This piece closes the front of a stepper motor and carries it on the host. Distances run forward from the stator's front face, on the motor's axis.

- Host plate: at 10 mm; NEMA 23 flange 56.4 mm square, pilot 38.1 x 1.6 mm, four M5 on a 47.14 mm square with 8.5 mm heads behind the flange.
- Stator: bore 35 mm. The rotor starts 1.85 mm inside it, with an air gap of 0.08 mm.
- Ball bearing, 22 x 6 mm: front face at 6.2 mm; 300 N forward, 162 N across.
- Shaft, 10 mm: ends at 6.7 mm. A 7.9 mm screw continues forward.
- Coil ends: 5.6 mm high, from radius 19.4 mm to flats 25.4 mm from the axis.
- Four M3 tie screws: at (24.8, -15.6) mm seen from the front, and every quarter turn; heads 5.6 x 2.4 mm, below the host's plate.

Air is -20 to 50 °C; 30,000 a year.

The air gap rules this piece: bearing and stator bore must share one axis. I die-cast it in A380 and turn the rim, a 34.99 mm spigot and the 22.01 mm bearing pocket in one chucking. The spigot enters the bore by 1.3 mm and stays 0.55 mm off the rotor.

The bearing's outer ring pushes on the pocket's shoulder. An 18 mm recess keeps that shoulder off the inner ring and gives the shaft's end 0.5 mm. The 10.2 mm opening clears the screw by 1.15 mm all round.

The flange is 4 mm thick, which leaves 6 mm for the coil ends. Behind it the corners are cut back to 18.8 mm from the middle, so the M5 heads clear by 0.4 mm.

The tie screws' pockets are 2.9 mm deep, which sinks the heads by 0.5 mm, since their floors stay as cast. They open to the edge; closed, they would leave a wall of less than 0.3 mm. Without its six cored pockets the boss would have a wall about 7 mm thick.

CAD program (build123d, mm):

```python
"""Front bell."""

import math
from build123d import *

SIDE = 56.4
MOUNT_PITCH = 47.14
MOUNT_D = 5.1
MOUNT_MOUTH = 5.5
PILOT_D = 38.1
PILOT_H = 1.6
FLANGE_T = 4
FLANGE_R = 3.5
EDGE_BREAK = 0.5
LOBE = 18.8  # the corner reliefs begin this far from the middle
LOBE_R = 2.5
RELIEF_R = 5
OPENING_D = 10.2
BELL_L = 10
TIE_AT = (24.8, -15.6)
TIE_HEAD_H = 2.4
TIE_HOLE_D = 3.4
TIE_POCKET_W = 6.3
TIE_HEAD_SINK = 0.5  # keeps the heads under the turned mounting face, though their pockets stay as cast
TIE_POCKET_DEPTH = TIE_HEAD_H + TIE_HEAD_SINK
POLES = 8
POLE_STEP = 360 / POLES
BORE_D = 35
SHOE_BACK = 19.6  # from the axis to the flat backs of the pole shoes, whose necks are wider than the teeth that they feed
BEARING_D = 22
FRONT_POCKET = 6.2  # from the rim to the bearing's front face
STOCK = 0.4  # cast on the faces that are turned
OUTER_DRAFT = 1.2  # the sides lean for the die
INNER_DRAFT = 3
CAST_R = 0.8
CAVITY = 26  # from the axis to the flats of the room for the coil ends
CAVITY_CORNER_R = 2
FRONT_FLOOR = BELL_L - FLANGE_T
SPIGOT_D = BORE_D - 0.01  # centres the bell in the stator's bore
SPIGOT_H = 1.3  # two sheets and the lead-in
SPIGOT_RELIEF = 0.2
POCKET_D = BEARING_D + 0.01  # within H6
RECESS_D = 18  # keeps the shoulder off the inner ring
RECESS_DEPTH = 1
LEAD_IN = 0.3
CORINGS = 6  # pockets that keep the boss's walls even
CORING_R = 14.2
CORING_W = 3.2
CORING_ARC = 36
CORING_FLOOR = 6.5
GATE_T = 1.5  # the disc across the opening through which the die fills
LINER_T = 1  # from the iron to the winding
COIL_IN = SHOE_BACK + LINER_T
ON_FLOOR = (Align.CENTER, Align.CENTER, Align.MIN)


def lean(height, draft):
    return height * math.tan(math.radians(draft))


def drafted(profile, root, tip, angle):
    """A profile extruded from z = root to z = tip, whose walls lean in by the angle on the way."""
    with BuildPart() as p:
        with BuildSketch(Plane.XY.offset(root)):
            add(profile)
        extrude(amount=tip - root, dir=(0, 0, 1))
        walls = [f for f in p.faces() if abs(f.normal_at().Z) < 0.5]
        draft(walls, Plane((0, 0, root), z_dir=(0, 0, tip - root)), angle)
    return p.part


def tie_places(hand=1):
    """The four tie screws, seen from the front (1) or from the rear (-1)."""
    x, y = TIE_AT
    return [(u, hand * v) for u, v in ((x, y), (-y, x), (-x, -y), (y, -x))]


def octagon(flats, corner_r=0):
    with BuildSketch() as s:
        RegularPolygon(flats, POLES, major_radius=False, rotation=POLE_STEP / 2)
        if corner_r:
            fillet(s.vertices(), corner_r)
    return s.sketch


def body_outline():
    """The square with its corners relieved for the mounting bolts."""
    with BuildSketch() as s:
        Rectangle(SIDE, 2 * LOBE)
        Rectangle(2 * LOBE, SIDE)
        fillet([v for v in s.vertices() if max(abs(v.X), abs(v.Y)) < LOBE + 1], RELIEF_R)
        fillet([v for v in s.vertices() if max(abs(v.X), abs(v.Y)) > SIDE / 2 - 1], LOBE_R)
    return s.sketch


def bell_hollow(floor, pocket):
    """What the die's core leaves free in a bell: the room round the boss, the corings and the bearing pocket."""
    top = -SPIGOT_H - STOCK
    mouth = octagon(CAVITY + lean(-top, INNER_DRAFT), CAVITY_CORNER_R)
    with BuildPart() as p:
        with BuildSketch(Plane.XY.offset(top)):
            add(mouth)
        extrude(amount=floor - top, taper=INNER_DRAFT)
        with Locations((0, 0, top)):
            Cone(SPIGOT_D / 2 + STOCK, SPIGOT_D / 2 + STOCK + lean(floor - top, INNER_DRAFT), floor - top, align=ON_FLOOR, mode=Mode.SUBTRACT)
        fillet(p.edges().group_by(Axis.Z)[-1], CAST_R)
        with BuildSketch(Plane.XY.offset(top)):
            with BuildLine(mode=Mode.PRIVATE):
                arc = CenterArc((0, 0), CORING_R, -CORING_ARC / 2, CORING_ARC)
            with PolarLocations(0, CORINGS):
                SlotArc(arc, CORING_W)
        extrude(amount=CORING_FLOOR - top, taper=INNER_DRAFT)
        fillet(p.edges().filter_by_position(Axis.Z, CORING_FLOOR - 0.01, CORING_FLOOR + 0.01), CAST_R)
        with BuildSketch(Plane.XZ) as section:
            r, deep = POCKET_D / 2 - STOCK, pocket - STOCK
            Polygon((0, top), (r, top), (r - lean(deep - top, INNER_DRAFT), deep), (0, deep), align=None)
            fillet(section.vertices().group_by(Axis.Y)[-1].sort_by(Axis.X)[-1], CAST_R)
        revolve()
    return p.part


def bell_boss():
    """The end of the boss, which stands out of the rim."""
    with BuildPart() as p:
        with Locations((0, 0, -SPIGOT_H - STOCK)):
            Cylinder(SHOE_BACK, SPIGOT_H + STOCK, align=ON_FLOOR)
    return p.part


def bell_turning(pocket, *opening):
    """What the lathe takes off a bell: rim, spigot and bearing pocket in one chucking, and the opening's profile behind the pocket."""
    spigot, seat, top = SPIGOT_D / 2, POCKET_D / 2, -SPIGOT_H
    with BuildPart() as p:
        with BuildSketch(Plane.XZ):
            Polygon((0, top - 1), (SIDE, top - 1), (SIDE, 0), (COIL_IN, 0), (COIL_IN, SPIGOT_RELIEF), (spigot, SPIGOT_RELIEF),
                    (spigot, top + LEAD_IN), (spigot - LEAD_IN, top), (seat + LEAD_IN, top), (seat, top + LEAD_IN), (seat, pocket),
                    *opening, (0, opening[-1][1]), align=None)
        revolve()
    return p.part


def front_bell_casting():
    outline, boss, hollow = body_outline(), bell_boss(), bell_hollow(FRONT_FLOOR, FRONT_POCKET)
    face, recess = BELL_L + STOCK, FRONT_POCKET + RECESS_DEPTH
    with BuildPart() as p:
        with BuildSketch(Plane.XY.offset(FRONT_FLOOR)):
            RectangleRounded(SIDE, SIDE, FLANGE_R)
        extrude(amount=FLANGE_T + STOCK, taper=OUTER_DRAFT)
        chamfer(p.edges().group_by(Axis.Z)[-1], EDGE_BREAK + STOCK)
        add(drafted(outline, FRONT_FLOOR, -STOCK, OUTER_DRAFT))
        with Locations((0, 0, face)):
            Cone(PILOT_D / 2 + STOCK + lean(PILOT_H, INNER_DRAFT), PILOT_D / 2 + STOCK, PILOT_H, align=ON_FLOOR)
        add(boss)
        add(hollow, mode=Mode.SUBTRACT)
        with Locations((0, 0, FRONT_POCKET - STOCK)):
            Cone(RECESS_D / 2 + lean(RECESS_DEPTH + STOCK, INNER_DRAFT), RECESS_D / 2, RECESS_DEPTH + STOCK, align=ON_FLOOR, mode=Mode.SUBTRACT)
        with Locations((0, 0, recess)):
            deep = face + PILOT_H - GATE_T - recess
            Cone(OPENING_D / 2 - STOCK, OPENING_D / 2 - STOCK - lean(deep, INNER_DRAFT), deep, align=ON_FLOOR, mode=Mode.SUBTRACT)
        # Pockets for the tie screws' heads, open to the edge
        with BuildSketch(mode=Mode.PRIVATE) as pocket:
            with Locations((TIE_AT[0] + TIE_POCKET_W / 2, TIE_AT[1])):
                SlotCenterToCenter(TIE_POCKET_W, TIE_POCKET_W + 2 * lean(STOCK, INNER_DRAFT))
        sunk = drafted(pocket.sketch, face, BELL_L - TIE_POCKET_DEPTH, INNER_DRAFT)
        with PolarLocations(0, 4):
            add(sunk, mode=Mode.SUBTRACT)
    return p.part


pilot, top = PILOT_D / 2, BELL_L + PILOT_H
casting, inner_side = front_bell_casting(), bell_turning(FRONT_POCKET, (OPENING_D / 2, FRONT_POCKET), (OPENING_D / 2, top + 1))
with BuildPart() as p:
    add(casting)
    add(inner_side, mode=Mode.SUBTRACT)
    with BuildSketch(Plane.XZ):
        Polygon((0, top), (pilot - LEAD_IN, top), (pilot, top - LEAD_IN), (pilot, BELL_L), (SIDE, BELL_L), (SIDE, top + 1), (0, top + 1), align=None)
    revolve(mode=Mode.SUBTRACT)
    with Locations((0, 0, BELL_L)):
        with GridLocations(MOUNT_PITCH, MOUNT_PITCH, 2, 2):
            CounterSinkHole(MOUNT_D / 2, MOUNT_MOUTH / 2, FLANGE_T, 90)
        with Locations(tie_places()):
            Hole(TIE_HOLE_D / 2)

result = p.part
```
